Needed: the loose connector of a children's building kit, 220,000 a year. It joins two pieces face to face.

- Both pieces have the same round hole, measured from the joint face: a mouth 8.7 mm across and 0.5 mm deep, then a cone from 8.66 mm to 8.08 mm at 0.9 mm depth, then a taper to 7.97 mm at 5 mm.
- Some holes go through and widen again after 5 mm. Others are blind and 8.2 mm deep, and narrow on to 7.91 mm at the floor.
- The two faces must close on each other without a gap.
- A thumb pushes it in and fingers pull it out, at less than 50 N, hundreds of times.
- It takes 20 N of shear at the joint.
- It must go in either end first.

The grip has to survive many cycles and stay within a child's strength, so fit and material matter most. I choose acetal, which slides well on other plastics and springs back.

The peg tapers at the same 0.8 degrees a side as the hole, from 8.12 mm at its root. It is therefore about 0.025 mm tight from the mouth to the waist, and not on one ring that would wear. I expect some 35 N to draw it from a through hole. In a blind one the grip runs on past the waist and fades out at 7.3 mm, which adds over a quarter: some 45 N, close to the limit of 50 N. Both are to be tested. The price is a mould tuned to 0.01 mm.

Each half reaches 8 mm, 0.2 mm short of a blind hole's floor. A flange 8.5 mm across and 1 mm thick sets how deep the peg goes on each side; half of it sinks into each mouth, and its edge would meet the cone only 0.1 mm deeper, so the faces close.

A bore of 5.2 mm at the ends keeps the wall near 1.5 mm, which cools evenly. The ends are rounded by 0.5 mm to find the hole. Both halves are alike, and the mould parts at the flange.

The part in build123d (millimetres):

```python
"""Peg."""

from math import radians, tan
from build123d import *

ROUND_DRAFT = 0.8
ROUND_SLOPE = tan(radians(ROUND_DRAFT))
LEAD_IN = 0.4
PEG_D, PEG_BORE, PEG_REACH = 8.12, 5.2, 8  # at its root; it tapers with the hole, 0.025 tight, so that a thumb seats it and fingers draw it with about 35 N from a through hole, 45 N from a blind one
FLANGE_D, FLANGE_T, PEG_ROUND = 8.5, 1, 0.5

tip_r = PEG_D / 2 - (PEG_REACH - FLANGE_T / 2) * ROUND_SLOPE
half = [(FLANGE_D / 2, FLANGE_T / 2), (PEG_D / 2, FLANGE_T / 2), (tip_r, PEG_REACH), (PEG_BORE / 2, PEG_REACH)]
with BuildPart() as part:
    with BuildSketch(Plane.XZ) as section:
        Polygon(*half, (PEG_BORE / 2 - PEG_REACH * ROUND_SLOPE, 0), *[(r, -z) for r, z in reversed(half)], align=None)
        fillet(section.vertices().filter_by(lambda corner: abs(corner.Y) > PEG_REACH - LEAD_IN), PEG_ROUND)
    revolve(axis=Axis.Z)

result = part.part
```
